Each driven wheel of a toy truck hangs on one of these shafts. Lengths are from its inner end.

- A fixed plastic seat of 3.15 mm bore carries it from 0 to 5.2 mm.
- A loose gear of 3.15 mm bore turns on it up to 11.2 mm.
- A second loose gear has its inner face at 12.1 mm and is pushed inward with up to 15 N, which the shaft must take.
- A loose clutch ring sits on it from 15.9 to 19.5 mm. The clutch spring, between ring and hub, gives those 15 N and pushes the hub outward as hard; the hub must not creep along the shaft. The second gear and the ring have 3.15 mm bores and go on over the shaft's outer end.
- A plastic hub with a blind bore of 2.92 mm grips it from 23.7 to 33.1 mm and must not slip at 0.1 N·m. The hub runs in a bearing that ends at 24.6 mm.
- The wheel meets the floor at 40.9 mm, with up to 70 N when a child leans on that corner.
- No rust indoors. 100,000 a year.

Bending decides the steel. The wheel's 70 N acts 16.3 mm outside the bearing, so the inner end takes 70 x 16.3 / 24.6 = 46 N. Where the hub grips, that makes 46 x 23.7 = 1,100 N·mm. A 3 mm shaft has 2.65 mm³ of section, so the stress is 415 MPa, or 450 at the knurl's roots, which are 2.92 mm across. Soft wire would stay bent; 23MnB4, hardened and tempered like a 10.9 bolt, yields at about 940.

The bores fix the diameter at 3 mm and the hub's end fixes the length at 33.1.

A collar 4.8 mm across takes the gear's thrust. It is 0.8 mm thick and fits the 0.9 mm between the two gears. Upset from wire in one blow, it needs no ring or groove, and no turning at this volume.

The outer 9 mm have a straight knurl, rolled before hardening, to bite into the hub's bore. A plain end would rely on friction: if the plastic relaxes to 5 MPa and grease lowers the friction to 0.1, it holds 5 x 0.1 x 85 x 1.5 = 64 N·mm, a third short of the 0.1 N·m. The knurl's 32 ridges are drawn 3.08 mm over the crests. Plated, they may measure 3.05 to 3.10 mm, so that they still pass through the 3.15 mm bores of the second gear and the clutch ring. The roots are as wide as the hub's bore, so the ridges sink 0.08 mm into it. The 0.1 N·m is 67 N at the bore, on 32 x 9 x 0.08 = 23 mm² of flanks: 3 MPa, which is little for a hard plastic. The spring's 15 N won't shift the hub: even if the plastic relaxes to a pressure of 5 MPa, greased friction of 0.1 on 85 mm² of bore holds 42 N. Nickel plating keeps off rust.

CAD program (CadQuery, mm):

```python
"""Output shaft. Its collar takes the clutch spring's force. Its outer end is knurled for the hub."""

import math

import cadquery as cq

SHAFT_D = 3
OUTPUT_Y = 15.5
SHAFT_Y0 = 3.4
SHAFT_Y1 = 36.5
SHAFT_COLLAR_D = 4.8
SHAFT_COLLAR_T = 0.8
KNURL_L = 9
KNURL_D = 3.08  # over the crests; it passes through bores of 3.15
KNURL_ROOT_D = 2.92  # as wide as the hub's bore
KNURL_RIDGES = 32


def turned(profile):
    """A body of revolution about z, from (r, z) points."""
    return cq.Workplane("XZ").polyline(profile).close().revolve(360, (0, 0), (0, 1))


def shaft_profile():
    r, collar, end = SHAFT_D / 2, OUTPUT_Y - SHAFT_Y0, SHAFT_Y1 - SHAFT_Y0
    return [(0, 0), (r - 0.3, 0), (r, 0.3), (r, collar - SHAFT_COLLAR_T), (SHAFT_COLLAR_D / 2 - 0.2, collar - SHAFT_COLLAR_T), (SHAFT_COLLAR_D / 2, collar - SHAFT_COLLAR_T + 0.2),
            (SHAFT_COLLAR_D / 2, collar - 0.2), (SHAFT_COLLAR_D / 2 - 0.2, collar), (r, collar), (r, end - KNURL_L), (r + 0.1, end - KNURL_L), (r + 0.1, end - 0.4), (r - 0.3, end), (0, end)]


def knurl_point(k):
    r, angle = (KNURL_ROOT_D if k % 2 else KNURL_D) / 2, k * math.pi / KNURL_RIDGES
    return r * math.cos(angle), r * math.sin(angle)


# the ridges are cut from the wider end here, but rolled in the metal
knurl = (
    cq.Workplane("XY")
    .workplane(offset=SHAFT_Y1 - SHAFT_Y0 - KNURL_L)
    .circle(SHAFT_D)
    .polyline([knurl_point(k) for k in range(2 * KNURL_RIDGES)])
    .close()
    .extrude(KNURL_L)
)

shaft = turned(shaft_profile()).cut(knurl)

result = shaft
```
